Tripod legs fold against a 25.4 mm steel tube. Two collars on the tube carry them: the legs hinge on the upper one, their braces on the lower. I want one design for both places, with the lower one turned over. Legs and braces are riveted with 5 mm rivets, 25 mm from the tube's axis, in three directions 120° apart. A leg's two strips straddle its ear, 4 mm apart. The brace runs in the same plane as the leg and lies beside the lower ear. An M8 screw locks each collar on the tube. One rivet can load its ear with 300 N. We need 70,000 a year.

The trick is in where the ears sit. Each is 4 mm thick and lies wholly on one side of the plane through the tube's axis. Turned over, the collar has its ears on the other side, so a brace beside the lower ear is in line with the ear above, between the leg's strips.

Zinc die casting makes the three ears and the body in one shot. The body is 22 mm high with a wall of about 3.5 mm. The bore is 25.55 mm at mid-height and opens slightly toward both ends, as the cores need.

On the lower collar the load acts 4 mm to the side of the ear's middle: 300 N × 4 mm = 1.2 Nm. The ear is 16 mm high, which gives about 28 MPa. A 15 mm boss gives the M8 screw about 10 mm of thread.

The model, in OpenSCAD:

```openscad
// Leg collar. Three ears, each beside the middle plane, so that a collar turned over offsets them by their thickness.

$fn = 96;
eps = 0.01;

CORE_DRAFT = 0.6;
INCH = 25.4;
BIG = INCH;
COLLAR_H = 22;
EAR_R = 25;
EAR_T = 4;
STRIP_W = 16;
LEG_COLLAR_R = 16.3;
RIVET_HOLE = 5.2;

r = LEG_COLLAR_R;
half = COLLAR_H / 2;

// A round boss that lies in a parting plane, with its end crowned for draft
boss_d = 15;
boss_length = 23;

core_r = (BIG + 0.15) / 2;
mouth = core_r + half * tan(CORE_DRAFT);

module ear_blank() {
    length = EAR_R + 8 - 5;
    inset = STRIP_W / 2 * tan(CORE_DRAFT);
    translate([5 + length / 2, EAR_T / 2, 0])
        hull()
            for (side = [0, 1])
                mirror([0, 0, side])
                    linear_extrude(STRIP_W / 2, scale = [1 - 2 * inset / length, 1 - 2 * inset / EAR_T])
                        square([length, EAR_T], center = true);
}

module ear_outline() {
    fillet_r = 7.5;
    hull() {
        translate([0, -STRIP_W / 2])
            square([EAR_R + 8 - fillet_r, STRIP_W]);
        for (side = [-1, 1])
            translate([EAR_R + 8 - fillet_r, side * (STRIP_W / 2 - fillet_r)])
                circle(fillet_r);
    }
}

module ear() {
    intersection() {
        ear_blank();
        rotate([90, 0, 0])
            linear_extrude(4 * EAR_T, center = true)
                difference() {
                    ear_outline();
                    translate([EAR_R, 0])
                        circle(d = RIVET_HOLE);
                }
    }
}

module collar() {
    // The profile starts inside the core, which clears the middle
    rotate_extrude()
        offset(r = 1) offset(delta = -1)
            polygon([[r / 2, -half], [r - 0.3, -half], [r, 0], [r - 0.3, half], [r / 2, half]]);
    for (a = [0, 120, 240])
        rotate([0, 0, a])
            ear();
}

module boss() {
    rotate([0, -90, 0])
        rotate_extrude()
            polygon([[0, 0], [boss_d / 2, 0], [boss_d / 2, boss_length - boss_d / 80], [0, boss_length]]);
}

module core() {
    rotate_extrude()
        polygon([
            [0, -half - eps], [mouth, -half - eps], [mouth, -half],
            [core_r, 0],
            [mouth, half], [mouth, half + eps], [0, half + eps]
        ]);
}

module tap() {
    translate([-boss_length - eps, 0, 0])
        rotate([0, 90, 0])
            cylinder(d = 8, h = 13 + eps);
}

difference() {
    union() {
        collar();
        boss();
    }
    core();
    tap();
}
```
